When a guide carriage is off its rail, its two upper rows of balls must not drop out. This part, fixed in the roof of the channel, holds them.

Take x from the middle, y from the rail's foot and z from mid-length.

- Balls: 3.969 mm, 0.26 g each, centres at x ±9.99, y 17.99. They must run free when the rail is in.
- Lower edge of the body's ball groove: x ±10.3, y 15.9.
- Roof: y 21, 17 mm wide, 50.8 long, with M2 threads at x 0, z ±10. Screw heads are 4 mm wide and 1.6 high.
- Rail top: y 18, under the whole part.
- End caps: each has a notch 6 mm wide and 1.6 deep beyond the body's end, open downward from y 21.2. Use them for centring.

It carries only the balls' weight and handling knocks, in grease. One per carriage makes 200,000 a year.

The 3 mm between roof and rail must hold the part and its screw heads, so I use thin sheet: 0.46 mm stainless steel 304, stamped and formed.

The middle lies flat on the roof. Each side steps down to a shelf and ends in a leg beside the balls. The leg leaves a slot of 3.59 mm to the body's groove, 0.38 less than the ball, yet stands 0.3 mm clear of a loaded ball and 0.4 above the rail. The screw heads clear the rail by 0.9 mm.

The legs stand 3 degrees open and the inside bend radius is 0.5 mm, about one sheet thickness.

The screw holes are 2.4 mm, loose enough for the end notches to do the centring. A round-ended tongue 5.9 mm wide enters each notch by 1.1 mm at its middle. The formed part is 50.2 mm long, so it cannot hold a cap off the body. A 9.6 mm window lies near each end.

CAD program (CadQuery, mm):

```python
"""Centre retainer."""

import cadquery as cq

HEIGHT = 30
LENGTH = 50.8
ROOF_Y = 21
SCREW_CLEAR = 2.4
ROOF_SCREW_PITCH = 20
NOTCH_W = 6
SHEET, BEND_R = 0.46, 0.5
END_ROOM = 0.3  # more than the play on the screws, so that the retainer cannot hold a cap off the body
HOLD_L = LENGTH - 2 * END_ROOM
WING_LINE = [(3.3, ROOF_Y - SHEET / 2), (4.4, 19.9), (7.42, 19.9), (7.5, 18.4)]  # the legs stand 3 degrees open
TONGUE_W, TONGUE_L, TONGUE_R = NOTCH_W - 0.1, 53, 8
WINDOW_D, WINDOW_PITCH = 9.6, 40.4


def both_sides(half):
    """Points of the +x side, followed by their mirror images in reverse order."""
    return [*half, *[(-x, y) for x, y in reversed(half)]]


def beside(line, distance):
    """Corners of the line that runs beside the given one, above it if the distance is positive."""
    points = [cq.Vector(x, y, 0) for x, y in line]
    normals = [(b - a).normalized().cross(cq.Vector(0, 0, 1)) for a, b in zip(points, points[1:])]
    return [
        p + (n + m) * (distance / (1 + n.dot(m)))
        for p, n, m in zip(points, [normals[0], *normals], [*normals, normals[-1]])
    ]


def bent_sheet(line, length):
    above, below = beside(line, SHEET / 2), beside(line, -SHEET / 2)
    # the sheet bends up where the slopes meet the shelves (2 and 5), and down at the other corners
    outer = [above[1], below[2], above[3], above[4], below[5], above[6]]
    inner = [below[1], above[2], below[3], below[4], above[5], below[6]]

    def at(corners):
        return lambda e: any((e.Center() - p).Length < 1e-3 for p in corners)

    return (
        cq.Workplane("XY")
        .workplane(offset=-length / 2)
        .polyline([*above, *reversed(below)])
        .close()
        .extrude(length)
        .edges("|Z")
        .filter(at(outer))
        .fillet(BEND_R + SHEET)
        .edges("|Z")
        .filter(at(inner))
        .fillet(BEND_R)
    )


def tongues():
    """The centre retainer's flat middle, which runs on round each window into the notch of a cap."""
    return (
        cq.Workplane("XZ", origin=(0, ROOF_Y, 0))
        .slot2D(TONGUE_L, 2 * TONGUE_R, 90)
        .extrude(SHEET)
        .intersect(cq.Workplane("XY").box(TONGUE_W, 4 * ROOF_Y, 2 * TONGUE_L))
        .edges("|Y")
        .fillet(SHEET / 2)
    )


holes = (
    cq.Workplane("XZ")
    .rarray(1, ROOF_SCREW_PITCH, 1, 2)
    .circle(SCREW_CLEAR / 2)
    .extrude(-HEIGHT)
)
windows = (
    cq.Workplane("XZ")
    .rarray(1, WINDOW_PITCH, 1, 2)
    .circle(WINDOW_D / 2)
    .extrude(-HEIGHT)
)

plate = bent_sheet(both_sides(WING_LINE[::-1]), HOLD_L).union(tongues()).cut(holes).cut(windows)

result = plate
```
